When a robot vacuum backs onto its tower, two sprung pins touch two metal contacts in pockets at its rear. Design the contact. Depths count from the pocket's floor, outward positive.
- Contact face: upright, at +12.5 mm, at least 10 mm high so that the pin finds it.
- On the floor stands a rib, 6 mm wide, 15.5 mm high and 3 mm deep, to locate the contact.
- Above and below the rib are slots, 3.8 × 1.2 mm, 16.7 mm between centres, through a wall a little over 2 mm thick.
- A lead is joined on behind the wall.
- 1 A at 16.7 V; the pin presses with 2 N.
- Damp, dusty air and daily docking.
- Fixed without screws; 120,000 a year.

A strip folded into a loop gives face, legs and fixing in one stamping. Phosphor bronze, 0.5 mm thick, bends without cracking and carries current well; nickel plating keeps the face clean in damp air.

The strip is 6 mm wide and 16.5 mm high outside, so its legs fit over the rib's 15.5 mm. Radii of 3 mm lead from face to legs and leave about 10 mm flat. The pin's 2 N bends the face to about 2 × 16.5 / 4 / 0.25 = 33 MPa, far below yield.

At 12.5 mm behind the face each leg narrows to 3.6 mm. The shoulders stand on the pocket's floor and set the depth; the tangs pass through the slots, and their ends are bent over behind the wall. Even one tang carries 1 A on 1.8 mm². At this volume a progressive die cuts and folds the strip, and only the last bend is made after fitting.

CAD program (FreeCAD, mm):

```python
"""Charging contact. Its shoulders stand on the pocket's floor, and the tabs of its tangs are bent over behind it.
z = 0 is the contact face, 12.5 mm outside the pocket's floor; z points outward and y up. Depths in the program count inward from the face."""

import math
import FreeCAD as App
import Part
from FreeCAD import Vector

POCKET_Y = 151.5

CONTACT_W = 6
CONTACT_TANG = 3.6
CONTACT_T = 0.5
CONTACT_Y = 164
CONTACT_Z = (39, 55.5)
CONTACT_LEG, CONTACT_TAB, CONTACT_R = CONTACT_Y - POCKET_Y + 3.3, 2.5, 3
CONTACT_STRAIGHT = CONTACT_LEG - 2 * CONTACT_T + math.pi / 2 * 1.5 * CONTACT_T + CONTACT_TAB  # a leg before its tab is bent
CONTACT_EDGE = [(CONTACT_W / 2, CONTACT_Y - POCKET_Y), (CONTACT_TANG / 2, CONTACT_Y - POCKET_Y), (CONTACT_TANG / 2, CONTACT_STRAIGHT)]  # half the width, and the depth
depth = CONTACT_LEG

half, edge = (CONTACT_Z[1] - CONTACT_Z[0]) / 2, [(CONTACT_W / 2, 1), *[(x, -along) for x, along in CONTACT_EDGE]]


def block(inset):
    """A block 10 mm wide in x, rounded at the contact face and at the bends of the tabs."""
    body = Part.makeBox(10, 2 * (half - inset), depth - 2 * inset, Vector(-5, inset - half, inset - depth))
    top = [e for e in body.Edges if e.BoundBox.XLength > 9 and e.CenterOfMass.z > -depth / 2]
    body = body.makeFillet(CONTACT_R - inset, top)
    bottom = [e for e in body.Edges if e.BoundBox.XLength > 9 and e.CenterOfMass.z < -depth / 2]
    return body.makeFillet(2 * CONTACT_T - inset, bottom)


strip = block(0).cut(block(CONTACT_T))
gap = 2 * (half - 2 * CONTACT_T - CONTACT_TAB)
strip = strip.cut(Part.makeBox(10, gap, 4, Vector(-5, -gap / 2, -depth - 2)))

corners = [Vector(x, -20, z) for x, z in edge + [(-x, z) for x, z in edge[::-1]]]
outline = Part.Face(Part.makePolygon(corners + corners[:1]))
strip = strip.common(outline.extrude(Vector(0, 40, 0)))

result = strip
Part.show(result)
```
